The airspeed tube of a survey drone sticks out of the tip of its nose. Design the piece inside the nose that keeps it pointing straight ahead.

Take the tip of the nose as the datum, on the tube's axis. The tube is 5 mm across and reaches 28 mm back from there; behind that comes a hose barb that must stay free. Its collar rests on the outside of the nose.

The nose is a thin shell in two halves, joined on the vertical centre plane. Its inside is 16.1 mm from the axis at each side 8 mm back, and 28.0 mm at 20 mm back, on a smooth curve given by the hull's surface. Above and below, at least 16 mm is free from 8 mm back.

Air loads are below 0.1 N; knocks during rigging matter more. 120 a year.

A tube held only by a thin shell would tilt at the first knock, so it needs a second, longer bearing inside. I make a bar right across the nose, from 8 to 20 mm behind the tip. That gives the tube 12 mm of support and leaves the last 8 mm of its body, and the hose barb, free.

The ends of the bar follow the shell's inner curve with 0.2 mm for glue. They bond to both halves, so the bar also ties the seam together just behind the tip. It widens from about 31 to 55 mm, which wedges it forward into the nose and places it without a jig.

The height is 10 mm, enough for 2.4 mm of wall above and below the 5.1 mm bore. The tube is glued in.

The curved ends differ at every section. At 120 a year I print it in PA12 powder, which needs no mould.

The part in FreeCAD (millimetres):

```python
"""Pitot block. x runs to the left, y aft and z up; the tip of the nose, on the tube's axis, is at (0, -388, 244)."""

import math
import FreeCAD as App
import Part
from FreeCAD import Vector

SHELL = 1.3
BOND = 0.1
POD = [(-388, 5, 239, 249, 244, 2, 2), (-380, 18, 226, 266, 244, 2.1, 2.1), (-355, 39, 206, 297, 246, 2.3, 2.4), (-310, 60, 188, 325, 249, 2.5, 2.8),
       (-240, 77, 176, 349, 254, 2.8, 3.3), (-135, 87, 170, 364, 262, 3, 3.8), (0, 90, 170, 372, 272, 3.4, 4), (110, 89, 171, 369, 278, 3.8, 4),
       (230, 83, 176, 354, 278, 3.8, 3.8), (360, 68, 188, 337, 274, 3.4, 3.4), (530, 49, 208, 322, 272, 3, 3), (735, 34, 232, 309, 273, 2.5, 2.5),
       (860, 28, 247, 303, 275, 2, 2), (1138, 28, 247, 303, 275, 2, 2)]
POD_DRAFT = 0.03  # spine and keel line draw out of the moulds
NOSE_Y = POD[0][0]
NOSE_Z = POD[0][4]
PITOT_D = 5


def curve(rows, at):
    """The row at a place between the given ones, on smooth curves that never overshoot."""
    k = min(max(sum(r[0] <= at for r in rows) - 1, 0), len(rows) - 2)
    rate = lambda j: [(b - a) / (rows[j + 1][0] - rows[j][0]) for a, b in zip(rows[j], rows[j + 1])]
    slope = lambda j: rate(0) if j == 0 else rate(j - 1) if j == len(rows) - 1 else [2 * p * q / (p + q) if p * q > 0 else 0 for p, q in zip(rate(j - 1), rate(j))]
    h = rows[k + 1][0] - rows[k][0]
    t = (at - rows[k][0]) / h
    return [(1 + 2 * t) * (1 - t) ** 2 * a + t * (1 - t) ** 2 * h * p + t * t * (3 - 2 * t) * b + t * t * (t - 1) * h * q
            for a, b, p, q in zip(rows[k], rows[k + 1], slope(k), slope(k + 1))]


def pod_points(y, inset=0.0, count=42):
    """The fuselage's outline at y, at a depth under the paint."""
    def point(at, turn):
        _, half, low, high, mid, above, below = curve(POD, at)
        c, s = math.cos(turn), math.sin(turn)
        n, tall = (above, high - mid) if s > 0 else (below, mid - low)
        r = (abs(c) ** n + abs(s) ** n) ** (-1 / n)
        return Vector(half * r * c, at, mid + (tall - POD_DRAFT * min(n - 2, 1) * half * r * abs(c)) * r * s)
    points = []
    for k in range(count):
        turn = math.tau * k / count
        normal = (point(y + 0.5, turn) - point(y - 0.5, turn)).cross(point(y, turn + 0.01) - point(y, turn - 0.01))
        normal.normalize()
        points.append(point(y, turn) - Vector(normal.x, 0, normal.z) * (inset / (1 - normal.y ** 2)))
    return points


def spline(points, start, end):
    """A cubic spline through points one unit of parameter apart, with the given derivatives at its ends."""
    n = len(points) - 1
    # a sixth of the second derivative at each point, from a tridiagonal system
    bends = [points[1] - points[0] - start,
             *(points[k - 1] - points[k] * 2 + points[k + 1] for k in range(1, n)),
             end - (points[n] - points[n - 1])]
    diagonal = [2.0] + [4.0] * (n - 1) + [2.0]
    for k in range(1, n + 1):
        bends[k] = bends[k] - bends[k - 1] * (1 / diagonal[k - 1])
        diagonal[k] -= 1 / diagonal[k - 1]
    bends[n] = bends[n] * (1 / diagonal[n])
    for k in range(n - 1, -1, -1):
        bends[k] = (bends[k] - bends[k + 1]) * (1 / diagonal[k])
    poles = [points[0], points[0] + start * (1 / 3),
             *(points[k] - bends[k] for k in range(1, n)),
             points[n] - end * (1 / 3), points[n]]
    bspline = Part.BSplineCurve()
    bspline.buildFromPolesMultsKnots(poles, [4] + [1] * (n - 1) + [4], [float(k) for k in range(n + 1)], False, 3)
    return bspline.toShape()


def pod_nose(inset=0.0):
    """The front of the fuselage, or the room at a depth under its skin."""
    def section(y):
        points = pod_points(y, inset)
        half = len(points) // 2
        runs = points[:half + 1], points[half:] + points[:1]
        rise = lambda run, k, j: Vector(0, 0, run[j].z - run[k].z)
        return Part.Wire([spline(run, rise(run, 0, 1), rise(run, -2, -1)) for run in runs])
    tip = [NOSE_Y + inset, -384, -378, -371, -363, -355]
    return Part.makeLoft([section(y) for y in tip], True, False, False, 8)


block = Part.makeBox(80, 12, 10, Vector(-40, NOSE_Y + 8, NOSE_Z - 5))
tube = Part.makeCylinder((PITOT_D + BOND) / 2, -NOSE_Y, Vector(0, NOSE_Y, NOSE_Z), Vector(0, 1, 0))

result = pod_nose(SHELL + 2 * BOND).common(block).cut(tube)
Part.show(result)
```
